Underneath a 2 mm steel plate that carries a linear drive, something has to take part of the thrust out to the sides. The plate's underside is 256 mm above the machine's ankle axis. At each side a tab is folded down from it, with 134 mm between the tabs' inner faces, a 2 mm inside bend radius and lower edges at 241 mm. The tabs run from 22 to 47 mm behind the axis. A calf cuff fills the space up to 42 mm behind, and a cable clip starts at 45.3 mm. The drive's bracket, 39 mm wide, is in the middle, and 186 N of its thrust, up or down, must reach the tabs. The assembly is coated afterwards. Yearly number: 2,000.

Only 3.3 mm is free between cuff and clip, so the stiffness has to come from height. A flat strip of 2 mm DC01 stands on edge, 43 to 45 mm behind the axis, and is welded to the plate and both tabs. It is laser cut and has no folds.

It is 15 mm high, level with the tabs' lower edges. Each side carries 93 N over the 47.5 mm from bracket to tab, a moment of 4.4 N m. The section 2 × 15² / 6 = 75 mm³ sees 59 MPa even without the plate's help, which mild steel carries.

The length is 133.6 mm, 0.2 mm short of each tab, so it drops in before welding. The upper corners have a 2 mm radius to sit in the tabs' bends.

CAD program (FreeCAD, mm):

```python
"""Cross rib. Carries part of the drive's thrust across to the plate's side tabs."""

import FreeCAD as App
import Part
from FreeCAD import Vector

SHEET = 2
STAND_W = 75
BUSH_FLANGE_T = 2
CALF_W = STAND_W - SHEET - BUSH_FLANGE_T
CALF_IN = CALF_W - SHEET
WRAP_TOP = 258
TOP_TAB_LOW = 241
RIB_X = 43
TOP_UNDER = WRAP_TOP - SHEET


def corner_edges(shape, z):
    """The edges along X at height z."""
    return [e for e in shape.Edges
            if e.BoundBox.XLength > SHEET / 2 and abs(e.CenterOfMass.z - z) < 1e-4]


w = CALF_IN - SHEET - 0.2
rib = Part.makeBox(SHEET, 2 * w, TOP_UNDER - TOP_TAB_LOW, Vector(RIB_X, -w, TOP_TAB_LOW))
rib = rib.makeFillet(1, corner_edges(rib, TOP_TAB_LOW))
rib = rib.makeFillet(SHEET, corner_edges(rib, TOP_UNDER))

result = rib
Part.show(result)
```
